Please design the cover that holds a soft lithium pack on a robot's deck and protects it from fingers and crashes.

Datum: deck surface under the pack's centre; x across, y along, z up.

- The pack is 20 x 32 x 12.2 and weighs 15 g. It lies on a soft layer that must be squeezed to 1.6. In a crash of 40 g it pushes with 6 N.
- The leads leave at its +y end, down through a deck slot of 8.6 x 11.6 centred at (7.6, 16). Leave the leads room to bend down into it.
- Two tapping screws of 2.2 come up through the deck at (0, ±19.5) and reach z 4.9.
- Neighbours: a motor at y 27, a button at y −27, a controller at x −18, the deck's edge at x 22.
- A failing cell must be able to vent.

It is the most visible piece, so its top should look clean. 20 a year.

Height comes first: 1.6 for the soft layer, 12.2 for the pack and 1.2 for the roof make 15. Closing the case squeezes the layer, and that keeps the pack from rattling.

In plan the case is 26 x 46, which fits between the neighbours and covers the lead slot. The walls are 1.2. Four ribs stop 0.5 from the pack's sides and hold it against a crash without pinching the pouches. At the ends stand two bosses of 5.5, with pilot holes of 1.8 for the tapping screws. The holes are 7 deep, so the tips stay free, and a small countersink starts the thread. The bosses also stop the pack lengthwise.

A hole of 2 in one long side is the vent. The outer edges are rounded to 1.8.

Twenty a year means printing, in sintered PA12. It is built with the open side up, so that the visible top comes out smooth, and the powder is tipped out afterwards.

CAD program (build123d, mm):

```python
"""Battery case."""

from build123d import *

LEAD_IN = 0.4
CASE_W = 26
CASE_L = 46
CASE_H = 15
CASE_R = 1.8
VENT_D, VENT_Y, VENT_Z = 2, 15, 6.5
CASE_WALL = 1.2
CASE_SCREWS = 39
CASE_BOSS = 5.5
PILOT_D = 1.8
PILOT_DEEP = 7
CASE_RIBS, CASE_RIB_T = 18, 1.2
PACK_W = 20
PACK_PLAY = 0.5
UP = (Align.CENTER, Align.CENTER, Align.MIN)
CASE_HOLES = [(0, s * CASE_SCREWS / 2) for s in (-1, 1)]

room = CASE_H - CASE_WALL
with BuildPart() as case:
    Box(CASE_W, CASE_L, CASE_H, align=UP)
    fillet(case.edges().filter_by_position(Axis.Z, CASE_H / 4, CASE_H), CASE_R)
    with BuildSketch():  # room for the pack, between four ribs and two bosses
        RectangleRounded(CASE_W - 2 * CASE_WALL, CASE_L - 2 * CASE_WALL, CASE_R - CASE_WALL)
        with GridLocations(CASE_W, CASE_RIBS, 2, 2):
            Rectangle(CASE_W - PACK_W - 2 * PACK_PLAY, CASE_RIB_T, mode=Mode.SUBTRACT)
        with Locations(*CASE_HOLES):
            Circle(CASE_BOSS / 2, mode=Mode.SUBTRACT)
    extrude(amount=room, mode=Mode.SUBTRACT)
    with Locations(*CASE_HOLES):
        Cylinder(PILOT_D / 2, PILOT_DEEP, align=UP, mode=Mode.SUBTRACT)
        Cone(PILOT_D / 2 + LEAD_IN, PILOT_D / 2, LEAD_IN, align=UP, mode=Mode.SUBTRACT)
    with Locations(Location((CASE_W / 2, VENT_Y, VENT_Z), (0, 90, 0))):
        Cylinder(VENT_D / 2, 2 * CASE_WALL, mode=Mode.SUBTRACT)

result = case.part
```
